Each end of a warehouse robot shows its state by blue LEDs behind a C-shaped window that wraps round the left corner of a 3.5 mm plastic panel; 2,000 lenses a year are to close it and hide the single LEDs. Seen from the end, the window is 121 mm high, centred 149 mm above the floor, with arms 10 mm high that start 273.5 mm from the robot's centre line. The upright part begins at 384.5 mm, goes round a 25 mm corner and ends on the side wall, 302.5 mm ahead of the centre. These sizes hold 400 mm ahead of the centre: the window has draft for the panel's mould and widens toward the end by 0.6° a side, so the arms are about 11 mm high at their tips. The end wall is bowed to about 530 mm radius and leans in 3°. Nothing may stand out beyond 545 mm from the centre, and dust and drips must stay out.

A lens that follows a bow, a corner and a flat side in one piece calls for moulding, and opal polycarbonate spreads the light and stands knocks at the corner.

The lens lies on the panel's outside, 2.5 mm thick, and laps the window's edge all round. Lens and window taper opposite ways, so the lap is only 2.3 mm at the tips of the arms and grows to about 6 mm at the upright part's inner edge. That lap is the bonding face and the seal; the glue line must suit the tips, where the spigot's play can leave 2 mm. A spigot on the back reaches 1 mm into the window with 0.3 mm of play, so the lens finds its place before the glue sets. At most about 536 mm from the centre, it stays well inside the limit.

Lens and spigot both taper by 0.6° away from the panel's surface, so the mould parts there and opens along the robot's length.

The model, in FreeCAD:

```python
"""Left diffuser."""

import math

import FreeCAD as App
import Part
from FreeCAD import Vector

WIDTH = 830
RIM_TOP = 76
BODY_R, BODY_DRAFT = 533.5, 3  # bowed ends, at the top of the rim
SIDE_Y, SIDE_DRAFT = 413, 2.5  # flat sides, at the top of the rim
DOME = ((380, 272), (465, 241), (540, 210))  # radius and height of the shoulder
APRON_X = 222
WING_Z = 217
WING_DRAFT = 1
BROW_X, BROW_Z, BROW_R, BROW_SLOPE = 529, 207, 590, 42  # crescent facet on top of the end panel
CORNER_R = 25
LIGHT_Y, LIGHT_BAR_Y, LIGHT_X = 270, 381, 299  # C-shaped light: tips, inner edge of the bar, end on the side
LIGHT_Z, LIGHT_H, LIGHT_ARM, LIGHT_PROUD, LIGHT_LAP = 149, 128, 17, 2.5, 3.5
SIDES = (1, -1)


def slope(angle):
    return math.tan(math.radians(angle))


def end_radius(z, inset=0):
    return BODY_R - inset - (z - RIM_TOP) * slope(BODY_DRAFT)


def side_y(z, inset=0):
    return SIDE_Y - inset - (z - RIM_TOP) * slope(SIDE_DRAFT)


def dome_circle():
    circle = Part.Circle(*[Vector(r, z, 0) for r, z in DOME])
    return circle.Center.x, circle.Center.y, circle.Radius


def dome_z(r, inset=0):
    r0, z0, radius = dome_circle()
    return z0 + math.sqrt((radius - inset) ** 2 - (r - r0) ** 2)


def half_space(point, normal):
    """A large block standing on the plane through point, on the side of its normal."""
    block = Part.makeBox(2000, 2000, 2000, Vector(-1000, -1000, 0))
    block.Placement = App.Placement(point, App.Rotation(Vector(0, 0, 1), normal))
    return block


def rounded_wire(corners):
    """A closed polygon through (point, corner radius) pairs."""
    count = len(corners)
    trims = []
    for i, (p, r) in enumerate(corners):
        u = (corners[i - 1][0] - p).normalize()
        v = (corners[(i + 1) % count][0] - p).normalize()
        half = u.getAngle(v) / 2
        setback = r / math.tan(half)
        middle = p + (u + v).normalize() * (r / math.sin(half) - r)
        trims.append((p + u * setback, middle, p + v * setback))
    edges = []
    for i, (start, middle, end) in enumerate(trims):
        if corners[i][1] > 0:
            edges.append(Part.Arc(start, middle, end).toShape())
        edges.append(Part.LineSegment(end, trims[(i + 1) % count][0]).toShape())
    return Part.Wire(edges)


def drum(inset):
    """The round body with its domed shoulder, inset from the outside."""
    shoulder = [Vector(0, r, dome_z(r, inset)) for r, _ in DOME]
    arc = Part.Arc(*shoulder).toShape()
    rest = Part.makePolygon([
        shoulder[2],
        Vector(0, shoulder[2].y, 0),
        Vector(0, 0, 0),
        Vector(0, 0, shoulder[0].z),
        shoulder[0],
    ])
    profile = Part.Face(Part.Wire([arc] + rest.Edges))
    drafted = Part.Face(Part.makePolygon([
        Vector(0, 0, 0),
        Vector(0, end_radius(0, inset), 0),
        Vector(0, end_radius(300, inset), 300),
        Vector(0, 0, 300),
        Vector(0, 0, 0),
    ]))
    return profile.common(drafted).Faces[0].revolve(Vector(0, 0, 0), Vector(0, 0, 1), 360)


def eaves(side, inset):
    """The bevel over a wing of an end panel, facing inward."""
    normal = Vector(-slope(WING_DRAFT), -side, -1).normalize()
    return half_space(Vector(LIGHT_X, side * (side_y(WING_Z) - 1), WING_Z) + normal * inset, normal)


def panel_body(inset):
    """The front end of the drum with its drafted wings, round corners and brow."""
    brow = BROW_R - inset / math.sin(math.radians(BROW_SLOPE))
    cone = Part.makeCone(
        brow + (BROW_Z + 10) / slope(BROW_SLOPE),
        brow - 80 / slope(BROW_SLOPE),
        BROW_Z + 90,
        Vector(BROW_X - BROW_R, 0, -10),
    )
    cone.rotate(Vector(BROW_X - BROW_R, 0, 0), Vector(0, 0, 1), 180)
    body = drum(inset).common(half_space(Vector(150, 0, 0), Vector(1, 0, 0)))
    for s in SIDES:
        body = body.common(half_space(
            Vector(APRON_X, s * (SIDE_Y - inset), RIM_TOP),
            Vector(-slope(WING_DRAFT), -s, -slope(SIDE_DRAFT)),
        ))
    corners = [e for e in body.Edges if e.BoundBox.ZLength > 150 and e.CenterOfMass.x > APRON_X]
    body = body.makeFillet(CORNER_R - inset, corners)
    body = body.common(cone)
    for s in SIDES:
        body = body.common(eaves(s, inset))
    return body


def light_prism(shrink, draft):
    """The C of the left front light, drawn along x; with draft > 0 it widens outward."""
    sections = []
    for x in (LIGHT_X - 5, 470):
        less = shrink - (x - 400) * slope(draft)
        outer, inner, tip, bar = LIGHT_H / 2 - less, LIGHT_H / 2 - LIGHT_ARM + less, LIGHT_Y + less, LIGHT_BAR_Y + less
        tip_r, bar_r = 6.5 - less, 6 + less
        outline = [
            (tip, -outer, tip_r),
            (430, -outer, 0),
            (430, outer, 0),
            (tip, outer, tip_r),
            (tip, inner, tip_r),
            (bar, inner, bar_r),
            (bar, -inner, bar_r),
            (tip, -inner, tip_r),
        ]
        sections.append(rounded_wire([(Vector(x, y, LIGHT_Z + z), r) for y, z, r in outline]))
    prism = Part.makeLoft(sections, True, True)
    outline = [
        (0, shrink + 6 - LIGHT_H / 2, 16 - shrink),
        (300, -160, 0),
        (300, 160, 0),
        (0, LIGHT_H / 2 - 6 - shrink, 16 - shrink),
    ]
    side = rounded_wire([(Vector(LIGHT_X + shrink + x, 0, LIGHT_Z + z), r) for x, z, r in outline])
    return prism.common(Part.Face(side).extrude(Vector(0, WIDTH, 0)))


def make_left_diffuser():
    """Opal lens, bonded over the window in which its spigot sits."""
    spigot = light_prism(LIGHT_LAP + 0.3, 0.6).common(panel_body(-1)).cut(panel_body(1))
    lens = light_prism(0, -0.6).common(panel_body(-LIGHT_PROUD)).cut(panel_body(0))
    return lens.fuse(spigot).removeSplitter()


result = make_left_diffuser()
Part.show(result)
```
